Sprung arms press idlers against the outside of a combat robot's drive chains to take up slack, and four idlers are needed a year. The chain is ANSI 35: 9.525 mm pitch, 5.08 mm bushes, 4.8 mm between the inner plates, 9 mm plate height. Each idler runs on an 8 × 22 × 7 bearing that reaches from 2 mm inside the chain's middle plane to 5 mm outside it. The nearest arm stands 13 mm outside that plane. On the arm's M8 bolt, a 16 mm spacer with a 12 mm nose reaches in to the bearing's inner ring, and a 12 mm shim and a nut, 15 mm across its corners, hold the ring from the other side. An arm presses with up to about 190 N at the drive's peak torque, the chain moves at up to 1.9 m/s in both directions, and nobody oils the idlers during an event.

At 190 N the teeth are hardly loaded (9 N/mm² under a single bush), so acetal will do: it is light, and runs on a dry chain without grease. For four pieces it is turned from rod and the teeth are milled, which needs no mould.

Nineteen teeth give a 57.9 mm pitch diameter and, at 1.9 m/s, about 630 rpm. Under the chain's plates that leaves 9 mm above the 30 mm hub. The teeth are 4 mm thick, 0.4 mm clear of each plate, and taper to 2.4 mm at the tips so that they find a chain running slightly off.

The bearing is pressed into a 21.92 mm seat against a shoulder. Because acetal relaxes, a circlip groove in front of it keeps the bearing in when the press fit weakens. The hub ends 8 mm outside the chain's middle plane, 5 mm short of the arm.

The model, in FreeCAD:

```python
"""Idler. z = 0 is the inner face of the teeth, 2 mm inside the chain's middle plane; +Z points outward, to the arm."""

import FreeCAD as App
import Part
from FreeCAD import Vector
from math import cos, pi, radians, sin, sqrt, tan

LEAD_IN = 0.5
CHAIN_PITCH = 9.525
TOOTH_T = 4
SEAT_RADIUS = 2.6
TAPER_H, TAPER_DEEP = 3, 0.8  # on both sides of each tooth
IDLER_TEETH = 19
IDLER_BEARING = (8, 22, 7)  # 608
IDLER_HUB_D, IDLER_L, IDLER_HOLE = 30, 10, 18
IDLER_SEAT, IDLER_BOSS = 21.92, 3.5  # press fit in acetal
CLIP_GROOVE_D = 23
CLIP_GROOVE_W = 1.1


def rims(part, diameter, *heights):
    """The round edges of that diameter at those heights."""
    return [e for e in part.Edges if isinstance(e.Curve, Part.Circle) and abs(e.Curve.Radius - diameter / 2) < 1e-4 and any(abs(e.Curve.Center.z - z) < 1e-4 for z in heights)]


def pitch_radius(teeth):
    return CHAIN_PITCH / 2 / sin(pi / teeth)


def tip_radius(teeth):
    return round(CHAIN_PITCH * (0.6 + 1 / tan(pi / teeth)), 1) / 2


def sprocket_gap(teeth):
    """Half of the ISO 606 tooth gap that lies on +X: its root, the end of the seat, and the tip of the flank."""
    half = radians(65 - 45 / teeth)
    seat = Vector(pitch_radius(teeth) - SEAT_RADIUS * cos(half), SEAT_RADIUS * sin(half), 0)
    way = Vector(sin(half), cos(half), 0)
    run = sqrt(seat.dot(way) ** 2 + tip_radius(teeth) ** 2 - seat.dot(seat)) - seat.dot(way)
    return Vector(pitch_radius(teeth) - SEAT_RADIUS, 0, 0), seat, seat + way * run


def sprocket_outline(teeth):
    root, seat, tip = sprocket_gap(teeth)
    beyond = tip + (tip - seat) * 0.2
    low_seat = Vector(seat.x, -seat.y, 0)
    arc = Part.Arc(low_seat, root, seat).toShape()
    flanks = Part.makePolygon([seat, beyond, Vector(beyond.x + 2, 0, 0), Vector(beyond.x, -beyond.y, 0), low_seat])
    gap = Part.Face(Part.Wire([arc] + flanks.Edges))
    outline = Part.Face(Part.Wire(Part.makeCircle(tip_radius(teeth))))
    gaps = [gap.rotated(Vector(0, 0, 0), Vector(0, 0, 1), i * 360 / teeth) for i in range(teeth)]
    return outline.cut(gaps).Faces[0]


def tooth_tapers(teeth):
    """The section turned off the teeth's sides, so that they lead into a chain that runs a little off."""
    tip = tip_radius(teeth)
    sections = [
        [(tip - TAPER_H, 0), (tip + TAPER_H, 0), (tip + TAPER_H, 2 * TAPER_DEEP)],
        [(tip - TAPER_H, TOOTH_T), (tip + TAPER_H, TOOTH_T - 2 * TAPER_DEEP), (tip + TAPER_H, TOOTH_T)],
    ]
    return [Part.Face(Part.makePolygon([Vector(x, 0, z) for x, z in points + points[:1]])) for points in sections]


idler = sprocket_outline(IDLER_TEETH).extrude(Vector(0, 0, TOOTH_T))
idler = idler.cut([taper.revolve(Vector(0, 0, 0), Vector(0, 0, 1), 360) for taper in tooth_tapers(IDLER_TEETH)])
bottom = Vector(0, 0, -IDLER_BOSS)
idler = idler.fuse(Part.makeCylinder(IDLER_HUB_D / 2, IDLER_BOSS + IDLER_L, bottom)).removeSplitter()
idler = idler.cut(Part.makeCylinder(IDLER_HOLE / 2, IDLER_BOSS + IDLER_L, bottom))
idler = idler.cut(Part.makeCylinder(IDLER_SEAT / 2, IDLER_BOSS + IDLER_BEARING[2], bottom))
idler = idler.cut(Part.makeCylinder(CLIP_GROOVE_D / 2, CLIP_GROOVE_W, Vector(0, 0, -CLIP_GROOVE_W)))
idler = idler.makeChamfer(LEAD_IN, rims(idler, IDLER_SEAT, -IDLER_BOSS) + rims(idler, IDLER_HUB_D, -IDLER_BOSS, IDLER_L))

result = idler
Part.show(result)
```
